This see-through link joins a robot's upright hip post to its thigh. From the hip axis and the board's top: the post is 2.46 mm thick; a metal saddle 4.0 mm wide inside straddles the link there; a half-round roller of 4 mm bore, for the two wires that swing the link, wraps the inboard back of its foot from 0.7 mm up, where the roller's floor carries the link, to 3.1 mm; a sheave of 3.6 mm bore turns 5 to 7 mm up; an actuator strand's lug is screwed down (M1.6) 11 mm out and 5 mm up, guided 8.3 mm out; stop pins touch 11 mm out, 2.8 mm off centre; and the thigh's 1.46 mm pin lies 15 mm out, 3.2 mm up, in a 2.35 mm slot. The thigh stops on a face 2.2 mm inboard of the pin, a cord is anchored 5 mm from the pin at 45° up and outward, and an adjustable 1 mm rubber cord starts below it. The sheave bears up to 26 N, the rubber pulls 3.4 N; two threads centre the link. Twelve a year.

Polycarbonate is clear and tough, and twelve a year are milled from block.

The sheave sits on a journal that is part of the link, so the strand's pull never reaches the hip post. The journal is 3.56 mm across round a 2.5 mm bore. With 26 N acting 1 mm above its root, the stress is 26 / 3.35 mm³ = 8 MPa.

The arm is 4.6 mm wide and narrows to 3.9 where the saddle grips it. A 5.6 mm boss gives the stop pins their contact and holds a brass insert, so the strand's lug is clamped on metal. A small pip beside it guides the lug.

Beyond the flat stop face a 2.2 mm tongue enters the thigh's slot. Its nose carries the cord's hole. Below, a horn has two 0.6 mm eyes that squeeze the 1 mm rubber, which slides only when its tail is pulled thin. A window and an eye take the centring threads.

The model, in CadQuery:

```python
"""Hip link."""

from math import acos, atan2, cos, degrees, dist, radians, sin
import cadquery as cq

HIP_LINK = 15
LIFT_Z = 3.2
FLOAT = 0.15
PLAY = 0.04  # running clearance, taken off the shaft
AXLE_D, PIN_D = 2.5, 1.5  # bores on the upright axles and on the cross pins
SCREW_D = 1.6
INSERT_HOLE = 2.55
EDGE, LEAD_IN, INSIDE_R = 0.3, 0.15, 1
SIDES = (1, -1)
LINK_W, LINK_BOTTOM, LINK_TOP = 4.6, 1, 5
BARREL_IN, BARREL_R, BARREL_TOP = 2.4, 1.4, 6.7
BARREL_W = 3.9  # across the saddle's groove; the swing wires pull the saddle against its inner shoulders, above and below
UNDERCUT_L = 3  # the groove runs on under the link, clear of the saddle's bends
JOURNAL_D = 3.6  # the barrel's top carries the sheave, so the lift wire's pull stays in the link and off the hip's bearing
BOSS_X, BOSS_D = 11, 5.6  # where the boss is wider than the arm its top is bevelled, clear of the lift wire
PIP_X, PIP_H = 8.3, 0.5  # guides the anchor lug
WINDOW_X, WINDOW_Z, WINDOW_L, WINDOW_H, WINDOW_R = 7.4, 3.1, 3.2, 2, 0.8
STOP_GAP = 2.2  # from the lift axis to the shoulder on which the thigh's heel and spur stop
TONGUE_W = 2.2  # runs in the thigh's slot
CORD_OFFSET, CORD_ANGLE, CORD_HOLE, NOSE_R = 5, 45, 0.6, 0.8  # the mast cord's anchor, from the lift axis
CORD_X = HIP_LINK + CORD_OFFSET * cos(radians(CORD_ANGLE))
CORD_Z = LIFT_Z + CORD_OFFSET * sin(radians(CORD_ANGLE))
NOSE_TIP = CORD_X + CORD_HOLE / 2 + 0.7
HORN_XS, HORN_Z, HORN_R, HORN_ROOT_R = (17.1, 18.7), 1.2, 0.9, 0.8  # a horn under the tongue, with an eye for each end of the lift rubber
JAM_HOLE = 0.6  # the eyes squeeze the 1 mm cord, which slides only while its tail is pulled thin
TIE_X, TIE_Z, TIE_HOLE = 3.6, 3.7, 0.8  # eye for the hip rubbers
ROLLER_TOP = 3.1
COPPER_T = 0.3
LUG_PLAY = 0.05
SADDLE_W = 2.4
SADDLE_BOTTOM = LINK_BOTTOM - COPPER_T
REBATE_TOP = ROLLER_TOP + FLOAT
SADDLE_GROOVE = SADDLE_W + LUG_PLAY
UP = (False, True, False)  # boxes that start at x and z, centred across


def polar(radius, angle, centre=(0, 0)):
    return centre[0] + radius * cos(radians(angle)), centre[1] + radius * sin(radians(angle))


def bearing(a, b):
    return degrees(atan2(b[1] - a[1], b[0] - a[0]))


def both_faces(x, width, z=0):
    """The two mouths of a cross hole."""
    return [cq.Plane((x, side * width / 2, z), (1, 0, 0), (0, side, 0)) for side in SIDES]


def hip_plan(bottom, top, foot=False):
    """The hip link from above, as far as the thigh's stop. At its foot the barrel's back is round, inside the roller."""
    height = top - bottom
    if foot:
        plan = cq.Workplane(origin=(0, 0, bottom)).circle(BARREL_W / 2).extrude(height)
    else:
        plan = cq.Workplane(origin=(0, 0, bottom)).rect(2 * BARREL_IN, LINK_W).extrude(height).edges("|Z").fillet(BARREL_R)
    arm = cq.Workplane(origin=(0, 0, bottom)).box(BOSS_X, LINK_W, height, centered=UP)
    boss = cq.Workplane(origin=(BOSS_X, 0, bottom)).circle(BOSS_D / 2).extrude(height)
    stop = cq.Workplane(origin=(HIP_LINK - STOP_GAP, 0, bottom)).box(BOSS_D, 2 * BOSS_D, height, centered=UP)
    return (
        plan.union(arm)
        .union(boss)
        .edges("|Z")
        .edges(cq.selectors.BoxSelector((WINDOW_X, -BOSS_D, bottom), (BOSS_X, BOSS_D, top)))
        .fillet(2 * INSIDE_R)
        .cut(stop)
    )


def tongue_outline():
    """The tongue from the side: a nose that anchors the mast cord, and under it the horn for the lift rubber, which swings clear over the board."""
    throat, nose = (HORN_XS[0], HORN_Z + HORN_R), (NOSE_TIP - NOSE_R, CORD_Z - NOSE_R)
    under = bearing(nose, throat) + degrees(acos(NOSE_R / dist(nose, throat)))
    horn = (
        cq.Workplane("XZ", origin=(sum(HORN_XS) / 2, TONGUE_W / 2, HORN_Z))
        .slot2D(HORN_XS[1] - HORN_XS[0] + 2 * HORN_R, 2 * HORN_R)
        .extrude(TONGUE_W)
    )
    tongue = (
        cq.Workplane("XZ", origin=(0, TONGUE_W / 2, 0))
        .polyline([(nose[0], CORD_Z), (CORD_X - NOSE_R, CORD_Z), (HIP_LINK, LINK_TOP), (HIP_LINK - STOP_GAP, LINK_TOP), (HIP_LINK - STOP_GAP, LINK_BOTTOM),
                   (HORN_XS[0], LINK_BOTTOM), throat, polar(NOSE_R, under, nose)])
        .threePointArc(polar(NOSE_R, (under + 90) / 2, nose), (nose[0], CORD_Z))
        .close()
        .extrude(TONGUE_W)
        .union(horn)
    )
    for (x, z), radius in (((HIP_LINK, LINK_TOP), 2 * INSIDE_R), ((HORN_XS[0] - HORN_R, LINK_BOTTOM), HORN_ROOT_R), (throat, HORN_ROOT_R)):
        tongue = tongue.edges("|Y").edges(cq.selectors.NearestToPointSelector((x, 0, z))).fillet(radius)
    return tongue


foot, plan, tongue = hip_plan(LINK_BOTTOM, REBATE_TOP, foot=True), hip_plan(REBATE_TOP, LINK_TOP), tongue_outline()

saddle_seat = cq.Workplane(origin=(0, 0, SADDLE_BOTTOM)).circle(BARREL_W / 2).extrude(COPPER_T)
undercut = cq.Workplane(origin=(0, 0, SADDLE_BOTTOM)).box(UNDERCUT_L, LINK_W, COPPER_T + FLOAT, centered=UP)
grooves = (
    cq.Workplane()
    .pushPoints([(0, side * (BARREL_W + LINK_W) / 2) for side in SIDES])
    .box(SADDLE_GROOVE, LINK_W, LINK_TOP, centered=UP)
)
bevels = (
    cq.Workplane("YZ", origin=(WINDOW_X, 0, 0))
    .pushPoints([(side * (LINK_W / 2 + INSIDE_R), LINK_TOP) for side in SIDES])
    .polygon(4, 2 * INSIDE_R)
    .extrude(HIP_LINK - WINDOW_X)
)
journal = cq.Workplane(origin=(0, 0, LINK_TOP)).circle((JOURNAL_D - PLAY) / 2).extrude(BARREL_TOP - LINK_TOP)
pip = cq.Workplane(origin=(PIP_X, 0, LINK_TOP)).circle(SCREW_D / 2).extrude(PIP_H)
horn_edges = (
    cq.Workplane()
    .pushPoints([(HORN_XS[1] + HORN_R, side * TONGUE_W / 2) for side in SIDES])
    .polygon(4, 2 * EDGE)
    .extrude(CORD_Z)
)
window = (
    cq.Workplane("XZ", origin=(WINDOW_X, BOSS_D, WINDOW_Z))
    .rect(WINDOW_L, WINDOW_H)
    .extrude(2 * BOSS_D)
    .edges("|Y")
    .fillet(WINDOW_R)
)
tie_eye = cq.Workplane("XZ", origin=(TIE_X, BOSS_D, TIE_Z)).circle(TIE_HOLE / 2).extrude(2 * BOSS_D)

link = (
    foot.union(plan)
    .union(saddle_seat)
    .cut(undercut)
    .cut(grooves)
    .cut(bevels)
    .union(journal)
    .union(pip)
    .union(tongue)
    .cut(horn_edges)
    .cut(window)
    .cut(tie_eye)
)

for mouth in (cq.Plane((0, 0, BARREL_TOP), (1, 0, 0), (0, 0, 1)), cq.Plane((0, 0, SADDLE_BOTTOM), (1, 0, 0), (0, 0, -1))):
    link = link.copyWorkplane(cq.Workplane(mouth)).cskHole(AXLE_D, AXLE_D + 2 * LEAD_IN, 90)
for mouth in both_faces(HIP_LINK, TONGUE_W, LIFT_Z):
    link = link.copyWorkplane(cq.Workplane(mouth)).cskHole(PIN_D, PIN_D + 2 * LEAD_IN, 90)
for mouth in [mouth for x in HORN_XS for mouth in both_faces(x, TONGUE_W, HORN_Z)]:
    link = link.copyWorkplane(cq.Workplane(mouth)).cskHole(JAM_HOLE, JAM_HOLE + 2 * LEAD_IN, 90)
link = link.copyWorkplane(cq.Workplane(origin=(BOSS_X, 0, LINK_TOP))).hole(INSERT_HOLE)
link = link.copyWorkplane(cq.Workplane(origin=(CORD_X, 0, CORD_Z))).cskHole(CORD_HOLE, CORD_HOLE + 2 * LEAD_IN, 90, depth=CORD_Z - LIFT_Z)

result = link
```
